A cartoon mouth needs its uvula: an orange lamp hanging just inside the crown of the arch. This piece holds it. Datum: the crown, at the inner face of the wall.

- Wall: 159 mm inside radius, with 35 mm of free height above the crown.
- Lamp: 8 mm across with a 9 mm flange, 11 mm long. Two leads, 0.5 mm square and 2.5 mm apart, point upward.
- The lamp should hang close behind the wall, in plain view.
- A sensor looks out below; the lamp must end less than 24 mm under the crown.
- Load: the lamp's 0.7 g and its wires.
- What shows must be pink. Indoor use, one a year.

The load is almost nothing, so looks and gluing area decide. An angle of 1 mm pink card, laser-cut and folded once at a 1 mm inside radius, gives a ledge for the lamp and an upright for the wall.

The upright is 28 mm wide and 22 mm high. It hangs 5 mm below the crown, which shows a pink band and leaves 17 mm to glue above. At that width the flat card stands 0.6 mm off the curved wall in the middle, a gap that glue fills.

The ledge is 11 mm deep. One 3.6 mm hole, 4 mm from the upright's back, passes both leads, which measure about 3 mm across, but not the flange. The lamp's tip then ends 5 + 11 = 16 mm below the crown, clear of the sensor's view.

CAD program (build123d, mm):

```python
"""Palate. Its origin is the middle of the upright's back, level with the ledge's underside: 5 mm below the crown and 0.6 mm inside the wall. z is up, and x points out through the wall."""

from build123d import *

LIGHT_CARD = 1
LED_HOLE = 3.6
PALATE_WIDTH = 28
PALATE_HEIGHT = 22
PALATE_FOOT = 11
UVULA_INSET = 4


def folded(line, radius, thickness):
    """The section of a sheet whose middle follows a line of corners, bent to an inside radius."""
    with BuildSketch() as section:
        with BuildLine():
            middle = FilletPolyline(*line, radius=radius + thickness / 2, mode=Mode.PRIVATE)
            faces = [middle.offset_2d(thickness / 2, side=side, closed=False) for side in (Side.LEFT, Side.RIGHT)]
            add(faces)
            for end in (line[0], line[-1]):
                Line(*(face.vertices().sort_by_distance(end)[0] for face in faces))
        make_face()
    return section.sketch


def angle_line(foot, height, card):
    """An upright with its back at x = 0, on a foot toward -x."""
    return [(-foot, card / 2), (-card / 2, card / 2), (-card / 2, height)]


PALATE_LINE = angle_line(PALATE_FOOT, PALATE_HEIGHT, LIGHT_CARD)

with BuildPart() as part:
    extrude(Plane.XZ * folded(PALATE_LINE, LIGHT_CARD, LIGHT_CARD), amount=PALATE_WIDTH / 2, both=True)
    with Locations((-UVULA_INSET, 0, LIGHT_CARD)):
        Hole(LED_HOLE / 2)

result = part.part
```
